To find its output angle at power-on, an actuator compares its rotor with a small wheel that must make exactly eight turns for nine of the rotor, at up to 1,600 rpm, dry, with no load but its own bearing; an error of several degrees does no harm. The rotor carries an acetal pinion with 32 teeth of module 0.5, 2.5 mm wide, on an axis 17.2 mm away. The wheel sits on a knurled brass seat, Ø9.08 and 2.5 mm long, with a flat 4.04 mm from the axis, and turns between a fixed face 0.5 mm beyond one end of the seat and sensor chips 1.1 mm beyond the other. Yearly need: 4,000.

Nine to eight against 32 teeth gives 36 teeth, Ø19 over the tips. At 4,000 a year a small mould pays, and PA6 runs well dry against acetal.

The nominal centre distance is 0.5 × 68/2 = 17 mm, so the axes are 0.2 mm further apart, which leaves room for swelling and heat. The teeth are also 0.05 mm thin. Together with an equally thinned pinion this gives about 0.25 mm of play, or 1.6° at the wheel, well within what the reading allows.

The bore is Ø9, 0.08 mm under the knurled seat, and its flat makes sure that wheel and seat turn together. The width is 2.5 mm, the same as the pinion and the seat.

The gate lies in a well 0.6 mm deep on the side toward the chips, midway between the flat and the tooth roots. What is left of the sprue stays below the face and touches nothing.

The part in FreeCAD (millimetres):

```python
"""Encoder wheel."""

import math
import FreeCAD as App
import Part
from FreeCAD import Vector

PRESSURE_ANGLE = 20
ENC_MODULE = 0.5
WHEEL_TEETH = 36
ENC_W = 2.5
ENC_THINNING = 0.05
WHEEL_BORE = 9
FLAT_DEPTH = 0.5
GATE_X, GATE_WELL_D, GATE_WELL_DEPTH, GATE_WELL_DRAFT = 6.2, 1.5, 0.6, 10  # the gate's stub lies sunk in the gear's free face


def polar(radius, angle):
    return Vector(radius * math.cos(math.radians(angle)), radius * math.sin(math.radians(angle)), 0)


def spline(points):
    curve = Part.BSplineCurve()
    curve.interpolate(points)
    return curve.toShape()


def flank(module, teeth, shift, thinning, from_d, to_d, steps=4):
    """An involute flank as (radius, degrees from the middle of the tooth)."""
    alpha = math.radians(PRESSURE_ANGLE)
    base = module * teeth * math.cos(alpha)
    half = (math.pi / 2 + 2 * shift * math.tan(alpha) - thinning / module) / teeth + math.tan(alpha) - alpha
    first, last = (math.sqrt(max(d / base, 1) ** 2 - 1) for d in (from_d, to_d))
    rolls = [first + (last - first) * k / steps for k in range(steps + 1)]
    return [(base / 2 * math.hypot(1, roll), math.degrees(half - roll + math.atan(roll))) for roll in rolls]


def spur_outline(module, teeth, shift, thinning, tip_d):
    """A spur gear with round roots and a tooth on +X."""
    root_d, step = module * (teeth - 2.5 + 2 * shift), 360 / teeth
    side = flank(module, teeth, shift, thinning, root_d + 0.4 * module, tip_d)
    rising, falling = [polar(r, -angle) for r, angle in side], [polar(r, angle) for r, angle in reversed(side)]
    tooth = [
        spline(rising),
        Part.Arc(rising[-1], Vector(tip_d / 2, 0, 0), falling[0]).toShape(),
        spline(falling),
        Part.Arc(falling[-1], polar(root_d / 2, step / 2), polar(side[0][0], step - side[0][1])).toShape(),
    ]
    edges = [edge.rotated(Vector(0, 0, 0), Vector(0, 0, 1), k * step) for k in range(teeth) for edge in tooth]
    return Part.Face(Part.Wire(edges))


teeth = WHEEL_TEETH
bore = WHEEL_BORE

gear = spur_outline(ENC_MODULE, teeth, 0, ENC_THINNING, ENC_MODULE * (teeth + 2)).extrude(Vector(0, 0, ENC_W))

shaft = Part.makeCylinder(bore / 2, ENC_W)
flat = Part.makeBox(2 * FLAT_DEPTH, bore, ENC_W, Vector(bore / 2 - FLAT_DEPTH, -bore / 2, 0))
gear = gear.cut(shaft.cut(flat))

well_top_r = GATE_WELL_D / 2 - GATE_WELL_DEPTH * math.tan(math.radians(GATE_WELL_DRAFT))
gear = gear.cut(Part.makeCone(GATE_WELL_D / 2, well_top_r, GATE_WELL_DEPTH, Vector(GATE_X, 0, 0)))

result = gear
Part.show(result)
```
